- Guides the lower ends of two sprung rods and ties them to a vehicle chassis. Datum: steering axis, z from the floor.
- Rods: 24 mm, at x = 115, y = ±115, in bushes 30 mm outside and 36 long.
- Chassis face at x = 138: M10 screws at y = ±83, z = 270.5, each with 6 mm dowels 22.5 above and below; keyways 32 wide, 15 high, 8 deep at y = ±115. Between y = ±70 the face is recessed 22 mm.
- A round guard of radius 137.5 on the steering axis moves vertically past this part.
- The carrier's feet come down to z = 305.5. Washers of 37 mm on the rods start at z = 175 and must be stopped after 61 mm.
- Load per rod: 3.8 kN away from the chassis; 3.2 kN upward at the stop when both rods share it evenly.
- Indoors, splashing water. 400 a year.

The guard stands where a straight bar would run, so two solid blocks are joined by a bow. Its inside radius of 139 leaves 1.5 mm to the guard. Its outside radius of 153 uses 15 of the recess's 22 mm. One piece keeps both guide bores parallel and at their pitch.

The stroke puts the underside at z = 236, and the carrier's feet limit the top, so the bar is 69 mm high. The bushes sit in the top 36 mm; below them a 25 mm hole clears the rod and leaves a ring for the washer to strike.

Each rod pulls outboard of its screw. Prying about the recess's edge at y = 70 gives 3.8 x 45 / 13 = 13 kN a screw, which M10 threads 16 mm deep in C45 carry. The keys are milled from the same flat bar and take the vertical load. Zinc plating protects it.

The model, in CadQuery:

```python
"""Lower crossbar. The origin is midway between the rods, on the underside: x = 115, y = 0, z = 236 from the brief's datum."""

from math import radians, sqrt, tan
import cadquery as cq

PITCH = {3: 0.5, 4: 0.7, 5: 0.8, 6: 1, 8: 1.25, 10: 1.5, 12: 1.75, 14: 2}
TAP_DRILL = {3: 2.5, 4: 3.3, 5: 4.2, 6: 5, 8: 6.8, 10: 8.5, 12: 10.2, 14: 12}
LEAD = 0.5
ROD_X = 115
ROD_Y = 115
BAR_L = 276
BAR_W = 46
LOWER_BAR_H = 69
BOW_INSIDE, BOW_OUTSIDE, BOW_BLEND = 139, 153, 10
BAR_KEY, BAR_KEY_ROUND = (8, 32, 15), 6
LOWER_BAR_HOLE_Y = 83
DOWEL_PITCH = 22.5
BUSH_D, BUSH_L, ROD_WAY, BAR_THREAD, BAR_DOWEL_DEPTH = 30, 36, 25, 16, 12


def turned(profile):
    """A turned piece from its half section, given as (diameter, z)."""
    points = [(d / 2, z) for d, z in profile]
    return cq.Workplane("XZ").polyline(points).close().revolve(360, (0, 0, 0), (0, 1, 0)).val()


def drill_point(d):
    return d / 2 / tan(radians(59))


def drilled_depth(size, depth):
    """How deep the full diameter of a tap drill goes under a thread of that depth."""
    return depth + 3 * PITCH[size]


def tapped(size, depth):
    """A blind tapped hole, downward from z = 0."""
    core, floor = TAP_DRILL[size], drilled_depth(size, depth)
    return turned([(0, 1), (size, 1), (size, -depth), (core, -depth), (core, -floor), (0, -floor - drill_point(core))])


def reamed(d, depth):
    """A blind reamed hole, drilled 1 mm deeper, downward from z = 0."""
    drill = round(d - 0.2, 1)
    return turned([(0, 1), (d, 1), (d, -depth), (drill, -depth), (drill, -depth - 1), (0, -depth - 1 - drill_point(drill))])


def front_holes(tool, points):
    """The same hole at several points of the front face, measured from its middle."""
    front = cq.Workplane("YZ", origin=(BAR_W / 2, 0, LOWER_BAR_H / 2))
    return front.pushPoints(points).eachpoint(lambda loc: tool.moved(loc), True)


# Two blocks and a bow round the ring guard
bow_y = sqrt(BOW_OUTSIDE**2 - (ROD_X + BAR_W / 2) ** 2)
bar = (
    cq.Workplane("XY")
    .moveTo(-BAR_W / 2, -BAR_L / 2)
    .lineTo(BAR_W / 2, -BAR_L / 2)
    .lineTo(BAR_W / 2, -bow_y)
    .threePointArc((BOW_OUTSIDE - ROD_X, 0), (BAR_W / 2, bow_y))
    .lineTo(BAR_W / 2, BAR_L / 2)
    .lineTo(-BAR_W / 2, BAR_L / 2)
    .close()
    .extrude(LOWER_BAR_H)
    .edges("|Z")
    .filter(lambda e: abs(e.Center().x - BAR_W / 2) < 0.01 and abs(e.Center().y) < ROD_Y)
    .fillet(BOW_BLEND)
)
bar = bar.cut(cq.Workplane("XY").center(-ROD_X, 0).circle(BOW_INSIDE).extrude(LOWER_BAR_H))

# The keys that locate the crossbar in the chassis
key = cq.Workplane("XY").box(*BAR_KEY).edges("|Z and >X").fillet(BAR_KEY_ROUND)
for side in (1, -1):
    bar = bar.union(key.translate((BAR_W / 2 + BAR_KEY[0] / 2, side * ROD_Y, LOWER_BAR_H / 2)))

# The bores for its bushes, with a lead-in
bar = (
    bar.copyWorkplane(cq.Workplane("XY", origin=(0, 0, LOWER_BAR_H)))
    .pushPoints([(0, ROD_Y), (0, -ROD_Y)])
    .cboreHole(ROD_WAY, BUSH_D, BUSH_L)
    .faces(">Z")
    .edges("%CIRCLE")
    .filter(lambda e: abs(e.radius() - BUSH_D / 2) < 0.01)
    .chamfer(LEAD)
)

# Threads and dowel holes in the front
threads = [(side * LOWER_BAR_HOLE_Y, 0) for side in (1, -1)]
dowels = [(side * LOWER_BAR_HOLE_Y, z) for side in (1, -1) for z in (DOWEL_PITCH, -DOWEL_PITCH)]
bar = bar.cut(front_holes(tapped(10, BAR_THREAD), threads))
bar = bar.cut(front_holes(reamed(6, BAR_DOWEL_DEPTH), dowels))

result = bar
```
